Inside a prosthetic knee, one piece must keep both bearing housings in line and stop the joint at each end. Datum: the knee axis and the leg's centre plane.

The housings are 24 mm outside. Their bearings lie between 27.3 and 39.3 mm from the centre plane. When the leg straightens, the 51.8 mm wide head lands 3 mm above the axis, 18 to 26 mm ahead of it, touching mainly from 13.5 to 25.9 mm on each side. Expect 4.3 kN at every step.

At full bend the head's lever swings underneath and meets a rubber pad, 44 × 12 mm, whose back is 30.5 mm ahead of the axis and its centre 28.9 mm below. The pad's two M2.5 screws are 34.6 mm apart. The frame offers a shelf 34.9 mm below the axis, inside a round wall of 37.35 mm radius centred 8 mm ahead. Stay within 37.5 mm of the centre plane. The angle sensor's lead comes in from the left, 15.5 mm ahead of the axis and level with it, and needs a 3 mm hole. We build 1,500 a year.

One bridge does all three jobs: two ears, a bar between them, and a foot on the shelf. It is milled from 7075-T6, since the bar is struck at every step.

The ears are 5.5 mm thick and surround the housings over the middle of each bearing. The bar is about 8 × 8 mm. Clamped between ears 63.6 mm apart, with 2,150 N acting 12 mm from each, a plain bar would have about 21,000 / 85 = 250 MPa at its ends. A gusset therefore hangs each end from the top of its ear, with R5 to the seat and R10 in plan. The estimate is then 180 MPa, which a cyclic test has to confirm.

Below the bar a mouth lets the lever through. Arms beside it run down to a foot 12 mm high, which backs the pad and is tapped for its screws. Three holes lighten the foot.

CAD program (build123d, mm):

```python
"""Stop bar."""

import functools
import math
from typing import NamedTuple
from build123d import *

SIDES = (-1, 1)
UP = (0, 0, 1)
DOWN = (0, 0, -1)
FORE = (-1, 0, 0)
PITCH = {1.6: 0.35, 2: 0.4, 2.5: 0.45, 3: 0.5, 4: 0.7, 5: 0.8, 6: 1, 8: 1.25}  # ISO coarse threads


class Drilling(NamedTuple):
    """A drilled hole, `depth` deep to the drill's tip, and tapped `thread` deep if it has a `tap`; `sink` is its countersink's diameter."""
    at: tuple
    along: tuple
    d: float
    depth: float
    tap: float = 0
    thread: float = 0
    sink: float = 0


def tapped(at, along, size, thread, depth=None):
    core = round(size - PITCH[size] + 0.01, 1) if size > 3 else round(size - PITCH[size], 2)
    return Drilling(tuple(at), tuple(along), core, depth or round(thread + 2 * PITCH[size] + 0.3 * core, 1), size, thread)


def sin(degrees):
    return math.sin(math.radians(degrees))


def cos(degrees):
    return math.cos(math.radians(degrees))


def tan(degrees):
    return math.tan(math.radians(degrees))


FLEXION = 124
CRANK_RISE = 5
LUG_R, LUG_REACH = 10.5, 33
STOP_X, STOP_Z, STOP_ROUND, STOP_WALL, STOP_EAR_R, STOP_FILLET = (-26, -18), (-5, 3), (-8, 37.3), 5.5, 14.5, 5.2
STOP_HEEL_X, STOP_KNEE_X, STOP_MOUTH_Y, STOP_WINDOW = -23, -28, 27.5, (9, (-19, -15))
STOP_SEAT_R, STOP_CORNER_R = 5, 10  # a gusset hangs each end of the bar from the top of its ear; the bar meets gusset and ear in these radii
STOP_FOOT_HOLES = [(10.5, -38, 0), (8.5, -37, 10.8), (8.5, -37, -10.8)]  # diameter, x and y
PAD_H = 12
PAD_T = 4
PAD_SCREW_Y = 17.3
PAD_X, PAD_Z = LUG_REACH * cos(CRANK_RISE - FLEXION) - LUG_R - PAD_T, LUG_REACH * sin(CRANK_RISE - FLEXION)  # its back, ahead of the lugs at full flexion
STOP_FOOT_Z = (PAD_Z - PAD_H / 2, PAD_Z + PAD_H / 2)
INSERT_D = 24
ANGLE_LEAD_X = -15.5


def in_hole(hole, sunk=0):
    """The place of a screw or plug in a drilling, its origin `sunk` below the mouth."""
    return Plane(Vector(hole.at) + Vector(hole.along) * sunk, z_dir=-Vector(hole.along)).location


def tip(d):
    """Length of a 118 degree drill point."""
    return d / 2 / tan(59)


PAD_HOLES = [tapped((PAD_X, s * PAD_SCREW_Y, PAD_Z), FORE, 2.5, 5.5) for s in SIDES]
STOP_LEAD_HOLE = Drilling((ANGLE_LEAD_X, -STOP_ROUND[1], 0), (0, 1, 0), 3, 13)


def outline(*corners, plane=Plane.XZ):
    """A closed sketch through corners; a third number reaches that corner by an arc of this radius."""
    with BuildSketch(plane) as sketch:
        with BuildLine():
            for a, b in zip(corners, corners[1:] + corners[:1]):
                if len(b) == 3:
                    RadiusArc(a[:2], b[:2], b[2])
                else:
                    Line(a[:2], b)
        make_face()
    return sketch.sketch


def belt(*wheels):
    """The face inside a belt round wheels (centre, radius), which are listed anticlockwise; a corner is a wheel of no radius."""
    runs = []
    for (a, ra), (b, rb) in zip(wheels, wheels[1:] + wheels[:1]):
        line = Vector(b) - Vector(a)
        out = line.normalized().rotate(Axis.Z, -math.degrees(math.acos((ra - rb) / line.length)))
        runs.append((Vector(a) + out * ra, Vector(b) + out * rb))
    with BuildSketch() as sketch:
        with BuildLine():
            for (a, b), (c, _) in zip(runs, runs[1:] + runs[:1]):
                Line(a, b)
                if b != c:
                    TangentArc(b, c, tangent=b - a)
        make_face()
    return sketch.sketch


def rod(d, z0, z1, at=(0, 0)):
    return Solid.make_cylinder(d / 2, z1 - z0, Plane((*at, z0)))


def cross_rod(d, y0, y1, at=(0, 0)):
    """A cylinder along y through the point (x, z)."""
    return Solid.make_cylinder(d / 2, abs(y1 - y0), Plane((at[0], min(y0, y1), at[1]), DOWN, (0, 1, 0)))


def drilled(hole):
    """The room that a drilling leaves; its thread is plain, at the major diameter."""
    r, over = hole.d / 2, 0.6
    mouth = [(hole.tap / 2, over), (hole.tap / 2, -hole.thread), (r, -hole.thread)] if hole.tap else [(r, over)]
    if hole.sink:
        mouth[:1] = [(hole.sink / 2 + over, over), (mouth[0][0], mouth[0][0] - hole.sink / 2)]
    return in_hole(hole) * Solid.revolve(outline((0, over), *mouth, (r, tip(hole.d) - hole.depth), (0, -hole.depth)).face(), 360, Axis.Z)


def drill(*holes):
    add([drilled(hole) for hole in holes], mode=Mode.SUBTRACT)


@functools.cache
def stop_side():
    """The bridge in side view: ear, gusset, bar, arm and foot."""
    (sole, instep), toe = STOP_FOOT_Z, STOP_ROUND[0] - STOP_ROUND[1] - 1
    corners = [(0, STOP_Z[1]), (STOP_X[0], STOP_Z[1]), (STOP_KNEE_X, instep), (toe, instep), (toe, sole), (STOP_HEEL_X, sole), (0, STOP_Z[0])]
    with BuildSketch(Plane.XZ) as side:
        Polygon(*corners, align=None)
        add(belt(((0, 0), STOP_EAR_R), (corners[1], 0)))
        fillet([side.vertices().sort_by_distance((*near, 0))[0] for near in (corners[2], (-6, -STOP_EAR_R))], STOP_FILLET)
    return side.sketch


def stop_mouths():
    """Centres and radius of the wheels that bound the room for the head, and under the bar that for its lever."""
    radii, inner = (STOP_CORNER_R, STOP_FILLET), STOP_ROUND[1] - STOP_WALL
    upper, lower = ([(2 * STOP_EAR_R, inner - r), (STOP_X[1] + r, inner - r)] for r in radii)
    lower.append((PAD_X + STOP_FILLET, STOP_MOUTH_Y - STOP_FILLET))
    return [([*half, *((x, -y) for x, y in half[::-1])], r) for half, r in zip((upper, lower), radii)]


centre, radius = STOP_ROUND
with BuildPart() as bar:
    extrude(stop_side(), amount=radius + 1, both=True)
    with BuildSketch(), Locations((centre + radius / 2, 0)):
        SlotCenterToCenter(radius, 2 * radius)
    extrude(amount=50, both=True, mode=Mode.INTERSECT)
    for (wheels, r), amount in zip(stop_mouths(), (50, -50)):
        extrude(Plane.XY.offset(STOP_Z[0]) * belt(*((at, r) for at in wheels)), amount=amount, dir=UP, mode=Mode.SUBTRACT)
    with BuildSketch(Plane.YZ), Locations((0, STOP_Z[1])):  # the nose's seat, between the gussets
        RectangleRounded(2 * (radius - STOP_WALL), 50, STOP_SEAT_R, align=(Align.CENTER, Align.MIN))
    extrude(amount=-50, mode=Mode.SUBTRACT)
    add([cross_rod(INSERT_D, -radius, radius), cross_rod(STOP_WINDOW[0], -radius, radius, STOP_WINDOW[1])], mode=Mode.SUBTRACT)
    add([rod(d, STOP_FOOT_Z[0], 0, at) for d, *at in STOP_FOOT_HOLES], mode=Mode.SUBTRACT)
    drill(*PAD_HOLES, STOP_LEAD_HOLE)

result = bar.part
```
